Base of an air-cooled turbomolecular pump. Datum: stator-stack seat, z=0, ring Ø90–108; z rises toward the cover; screws in fours.
- Steel casing: bore Ø110 H7, joint z=12; M6 on Ø126 from 37.5°, driven from the cover side.
- Rotor-side carrier: Ø50, face z=5, M3 on Ø57 from 0°.
- Steel stator: Ø48 t6, stop z=50; windings Ø44 to z=60.
- Cover-side carrier: Ø57, fit z=69–82, floor z=66, M3 on Ø38 from 82.5°.
- Shaft: clearance Ø10.
- Cover: Ø80, seat z=89, M3 on Ø70 from 37.5°.
- Feet, fan bracket: z=96, M5 on Ø122 and Ø90 from 0°.
- Foreline stub: 270°, r=66, z=64, bore Ø24.5, M3 on Ø40 from 45°.
- Socket: 90°, r=66, z=23, bore Ø10, two M4 28 apart at equal z.
- Vent valve: 157.5°, r=68, z=23, G1/8.
- 0.01 mbar inside; 30 W into fan air; 300 N by hand; no gas through bearings; 1,000 yearly.

Vacuum inside and fan air outside call for a dense wall that conducts well, so the body is turned and milled from one bar of aluminium 6061-T6. The casing screws on Ø126 set the outside at 138 mm.

From there, 22 slots, 8 mm wide and 19 mm deep, run along the axis. The foreline port keeps a solid sector between slots 45° apart, since two more slots would cut its bore. Four slots open to 13 mm next to the collar so that an M6 head can enter. The widening stops at 55 mm radius and leaves the fin 4.0 mm thick: 300 N on its end corner, spread at 45°, gives 6 × 300 / 4.0² = 113 MPa.

A ring channel 12 mm wide gathers the gas round the hub, and an arched duct leads it up to the port. Small drillings join the motor's room and the cover's room to this exhaust, so gas has a way past each bearing.

The part in build123d (millimetres):

```python
"""Housing body."""

from collections import namedtuple
from math import radians, tan
from build123d import *

BODY_D = 138
CASING_BORE, SPIGOT_PLAY = 110, 0.05  # the casing's bore is H7
SPIGOT_D, SPIGOT_H = CASING_BORE - SPIGOT_PLAY, 12  # centres the casing and carries the stator stack
COLLAR_H = 22
NECK_H = 6  # groove between collar and fins, where the slot cutter runs out
NECK_D = 98
FIN_H = 56
COLLAR_Z, COLLAR_TOP = SPIGOT_H + COLLAR_H / 2, SPIGOT_H + COLLAR_H
FIN_FOOT = COLLAR_TOP + NECK_H
HEIGHT = FIN_FOOT + FIN_H
GLAND_D, GLAND_Z, GLAND_W = 106, 4.5, 3.6  # casing seal, O-ring ISO 3601 103 x 2.65
PRY_COUNT, PRY_W, PRY_DEPTH, PRY_R = 2, 12, 2, 61  # notches to lever the casing off its O-ring
EDGE = 0.4
LEAD_IN, LEAD_IN_ANGLE = 2, 15  # on the cover-side carrier's bore; also on spigot, rotor-side seat and motor bore
FLARE = 2 * LEAD_IN * tan(radians(LEAD_IN_ANGLE))
WALL = 3  # the least between vacuum and air
RECESS_D, RECESS_DEPTH = 80, 7
BORE_D, BORE_DEPTH = 57, 27  # H7, centres the cover-side bearing carrier between shoulder and cross drilling
FLOOR_D, FLOOR_DEPTH = 51, 30  # that carrier is screwed down on this floor, square to the bore within 0.005
SHAFT_D, LIP_D = 10, 12
HUB_D, HUB_DEPTH = 64, 5
SEAT_D, SEAT_DEPTH = 50, 15  # H7, centres the rotor-side bearing carrier
FREE_DEPTH = 28  # room for end windings and leads, which keeps the stator's grip away from that seat
MOTOR_D, MOTOR_DEPTH = 48, 50  # H7, a t6 stator is shrunk in and bonded against the shoulder
WINDING_D, WINDING_DEPTH = 44, 60
CHANNEL_D, CHANNEL_DEPTH = 88, 28  # exhaust channel round the hub
CHANNEL_R, CHANNEL_W = (CHANNEL_D + HUB_D) / 4, (CHANNEL_D - HUB_D) / 2
WEB = HEIGHT - FLOOR_DEPTH - WINDING_DEPTH
PORT_ANGLE, PORT_Z = 270, FIN_FOOT + 24
FLAT_R, FLAT_H = 66, 38
PORT_D = 24.5
PORT_DEPTH = 33
PORT_SEAL = 26.5, 34.8, 2  # groove's inside, outside and depth, O-ring ISO 3601 26.5 x 2.65
DUCT_ARC = 45  # a duct of the port's area leads from the channel up to the port's axis
BLEED_D, BLEED_Z = 5, WINDING_DEPTH - 4  # from the port into the motor's room
BYPASS_D, BYPASS_R, BYPASS_TIP = 7, 37, 140  # from the channel up to the cross drilling
BYPASS_POINT = BYPASS_D / 2 / tan(radians(BYPASS_TIP / 2))
CROSS_D, CROSS_ANGLE = 3.3, 157.5  # into the bore; plugged outside by an ISO 4762 M4 on a bonded seal
CROSS_Z = HEIGHT - RECESS_DEPTH - WALL - CROSS_D / 2
VENT_SEAT_D, VENT_SEAT_R = 17.2, 68  # vent valve's port into the channel, ISO 1179-1 G1/8
SOCKET_ANGLE, SOCKET_D, SOCKET_SCREWS = 90, 10, 28  # flat for the motor's hermetic socket
SOCKET_SEAL = 12.5, 18.3, 1.35  # O-ring ISO 3601 12.5 x 1.8
WIRE_D = 6  # the motor leads pass the hub in line with the socket
PITCH, SLOT_W, ROOT_R = 15, 8, 50
SLOT_ANGLES = [(PORT_ANGLE + (k + 0.5) * PITCH) % 360 for k in range(1, 360 // PITCH - 1)]
CASING_PCD, CASING_HOLE, CASING_ANGLE = 126, 6.6, 37.5  # ISO 273 medium
RELIEF_ANGLES = [CASING_ANGLE + 90 * k for k in range(4)]
RELIEF_W, RELIEF_H, RELIEF_Z, RELIEF_R = 13, 37, FIN_FOOT + 17, 4
RELIEF_ROOT_R = 55  # clears the screw's head and leaves the fins' roots whole
Tap = namedtuple("Tap", "thread drill countersink thread_depth drill_depth")
END_TAP = Tap(5, 4.2, 6, 8, 11)
SMALL_TAP = Tap(3, 2.5, 3.4, 6, 8)
PORT_TAP = Tap(3, 2.5, 3.5, 8, 10)  # the thread bears below the seal groove
FLOOR_TAP = Tap(3, 2.5, 3.8, WEB + 1, WEB + 2)
SOCKET_TAP = Tap(4, 3.3, 4.4, 9, 12)
PLUG_TAP = Tap(4, CROSS_D, 4.4, 8.5, ROOT_R - BORE_D / 2 + 1)  # in a slot's flat root
VENT_TAP = Tap(9.728, 8.8, 10, 10, VENT_SEAT_R - CHANNEL_D / 2 + 1)  # ISO 228 G1/8
FOOT_PCD, BRACKET_PCD = 122, 90
LEDGE_PCD = 70  # cover screws, outside the cover's O-ring
FLOOR_PCD, FLOOR_ANGLE = 38, 82.5
PORT_PCD, PORT_SCREW_ANGLE = 40, 45
HUB_PCD = 57  # vented screws of the rotor-side bearing carrier


def side(angle, radius, z):
    """A plane that faces outward, with its y along the body's axis."""
    out = Vector(1, 0, 0).rotate(Axis.Z, angle)
    return Plane(out * radius + Vector(0, 0, z), x_dir=out.rotate(Axis.Z, 90), z_dir=out)


PORT = side(PORT_ANGLE, FLAT_R, PORT_Z)
SOCKET = side(SOCKET_ANGLE, FLAT_R, COLLAR_Z)
VENT_SEAT = side(CROSS_ANGLE, VENT_SEAT_R, COLLAR_Z)
PLUG_SEAT = side(CROSS_ANGLE, ROOT_R, CROSS_Z)


def tapped_holes(thread, drill, countersink, thread_depth, drill_depth):
    CounterSinkHole(thread / 2, countersink / 2, thread_depth, 90)
    Hole(drill / 2, drill_depth)


with BuildPart() as body:
    # Turned blank: spigot, collar, neck and fin drum
    with BuildSketch(Plane.XZ) as section:
        Polygon(
            (CHANNEL_D / 2, 0), ((SPIGOT_D - FLARE) / 2, 0), (SPIGOT_D / 2, LEAD_IN), (SPIGOT_D / 2, SPIGOT_H),
            (BODY_D / 2, SPIGOT_H), (BODY_D / 2, HEIGHT),
            (RECESS_D / 2, HEIGHT), (RECESS_D / 2, HEIGHT - RECESS_DEPTH),
            ((BORE_D + FLARE) / 2, HEIGHT - RECESS_DEPTH), (BORE_D / 2, HEIGHT - RECESS_DEPTH - LEAD_IN),
            (BORE_D / 2, HEIGHT - BORE_DEPTH), (SHAFT_D / 2, HEIGHT - BORE_DEPTH),
            (SHAFT_D / 2, WINDING_DEPTH), (WINDING_D / 2, WINDING_DEPTH),
            (WINDING_D / 2, MOTOR_DEPTH), (MOTOR_D / 2, MOTOR_DEPTH), (MOTOR_D / 2, FREE_DEPTH + LEAD_IN),
            ((MOTOR_D + FLARE) / 2, FREE_DEPTH), ((MOTOR_D + FLARE) / 2, SEAT_DEPTH + LEAD_IN),
            (SEAT_D / 2, SEAT_DEPTH), (SEAT_D / 2, HUB_DEPTH + LEAD_IN),
            ((SEAT_D + FLARE) / 2, HUB_DEPTH), (CHANNEL_D / 2, HUB_DEPTH), align=None)
        for d, z, width in ((NECK_D, COLLAR_TOP, NECK_H), (GLAND_D, GLAND_Z, GLAND_W)):
            with Locations((d / 2, z)):
                Rectangle(BODY_D / 2, width, align=Align.MIN, mode=Mode.SUBTRACT)
        rims = [(CHANNEL_D, 0), (BODY_D, SPIGOT_H), (BODY_D, COLLAR_TOP), (BODY_D, FIN_FOOT), (BODY_D, HEIGHT),
                (RECESS_D, HEIGHT)]
        chamfer([section.vertices().sort_by_distance((d / 2, z, 0))[0] for d, z in rims], EDGE)
    revolve(axis=Axis.Z)

    # Sunk floor with a lip round the shaft hole
    with BuildSketch(Plane.XY.offset(HEIGHT - FLOOR_DEPTH)):
        Circle(FLOOR_D / 2)
        Circle(LIP_D / 2, mode=Mode.SUBTRACT)
    extrude(amount=FLOOR_DEPTH, mode=Mode.SUBTRACT)

    # Cooling slots and screw reliefs
    with BuildSketch(*[side(a, ROOT_R, FIN_FOOT + FIN_H / 2) for a in SLOT_ANGLES]):
        Rectangle(SLOT_W, FIN_H + NECK_H)
    extrude(amount=BODY_D / 2 - ROOT_R + 1, mode=Mode.SUBTRACT)
    with BuildSketch(*[side(a, RELIEF_ROOT_R, RELIEF_Z) for a in RELIEF_ANGLES]):
        RectangleRounded(RELIEF_W, RELIEF_H, RELIEF_R)
    extrude(amount=BODY_D / 2 - RELIEF_ROOT_R + 1, mode=Mode.SUBTRACT)

    # Port and socket: flats, seal grooves, bores, screws and the hole for the leads
    for seat, flat_h, (seal_id, seal_od, seal_depth), bore, depth in (
            (PORT, FLAT_H, PORT_SEAL, PORT_D, PORT_DEPTH),
            (SOCKET, COLLAR_H, SOCKET_SEAL, SOCKET_D, FLAT_R - CHANNEL_R)):
        with BuildSketch(seat):
            Rectangle(BODY_D, flat_h)
        extrude(amount=BODY_D / 2 - FLAT_R + 1, mode=Mode.SUBTRACT)
        with BuildSketch(seat):
            Circle(seal_od / 2)
            Circle(seal_id / 2, mode=Mode.SUBTRACT)
        extrude(amount=-seal_depth, mode=Mode.SUBTRACT)
        with Locations(seat):
            Hole(bore / 2, depth)
    with Locations(PORT), PolarLocations(PORT_PCD / 2, 4, PORT_SCREW_ANGLE):
        tapped_holes(*PORT_TAP)
    with Locations(SOCKET), PolarLocations(SOCKET_SCREWS / 2, 2):
        tapped_holes(*SOCKET_TAP)
    with Locations(SOCKET):
        Hole(WIRE_D / 2, FLAT_R)

    # Exhaust channel and its duct to the port
    with BuildSketch():
        Circle(CHANNEL_D / 2)
        Circle(HUB_D / 2, mode=Mode.SUBTRACT)
    extrude(amount=CHANNEL_DEPTH, mode=Mode.SUBTRACT)
    with BuildSketch():
        with BuildLine(mode=Mode.PRIVATE):
            duct = CenterArc((0, 0), CHANNEL_R, PORT_ANGLE - DUCT_ARC / 2, DUCT_ARC)
        SlotArc(duct, CHANNEL_W)
    extrude(amount=PORT_Z, dir=(0, 0, 1), mode=Mode.SUBTRACT)

    # Gas drillings round the bearings, and the vent port
    with Locations(side(PORT_ANGLE, FLAT_R, BLEED_Z)):
        Hole(BLEED_D / 2, FLAT_R)
    with Locations(-Plane.XY), PolarLocations(BYPASS_R, 1, -CROSS_ANGLE):
        Hole(BYPASS_D / 2, CROSS_Z)
    with Locations((0, 0, CROSS_Z + BYPASS_POINT / 2)), PolarLocations(BYPASS_R, 1, CROSS_ANGLE):
        Cone(BYPASS_D / 2, 0, BYPASS_POINT, mode=Mode.SUBTRACT)
    with Locations(PLUG_SEAT):
        tapped_holes(*PLUG_TAP)
    with BuildSketch(VENT_SEAT):
        Circle(VENT_SEAT_D / 2)
    extrude(amount=BODY_D / 2 - VENT_SEAT_R + 1, mode=Mode.SUBTRACT)
    with Locations(VENT_SEAT):
        tapped_holes(*VENT_TAP)

    # Pry notches in the collar's joint face
    with BuildSketch(Plane.XY.offset(SPIGOT_H)), PolarLocations(BODY_D / 2, PRY_COUNT):
        SlotOverall(BODY_D - 2 * PRY_R, PRY_W)
    extrude(amount=PRY_DEPTH, mode=Mode.SUBTRACT)

    # Holes for feet, fan bracket, cover, bearing carriers and casing screws
    for pcd, depth, angle, tap in ((FOOT_PCD, 0, 0, END_TAP), (BRACKET_PCD, 0, 0, END_TAP),
                                   (LEDGE_PCD, RECESS_DEPTH, CASING_ANGLE, SMALL_TAP),
                                   (FLOOR_PCD, FLOOR_DEPTH, FLOOR_ANGLE, FLOOR_TAP)):
        with Locations((0, 0, HEIGHT - depth)), PolarLocations(pcd / 2, 4, angle):
            tapped_holes(*tap)
    from_below = -Plane.XY
    with Locations(from_below.offset(-HUB_DEPTH)), PolarLocations(HUB_PCD / 2, 4):
        tapped_holes(*SMALL_TAP)
    with Locations(from_below.offset(-SPIGOT_H)), PolarLocations(CASING_PCD / 2, 4, -CASING_ANGLE):
        CounterSinkHole(CASING_HOLE / 2, CASING_HOLE / 2 + EDGE, COLLAR_H, 90)

result = body.part
```
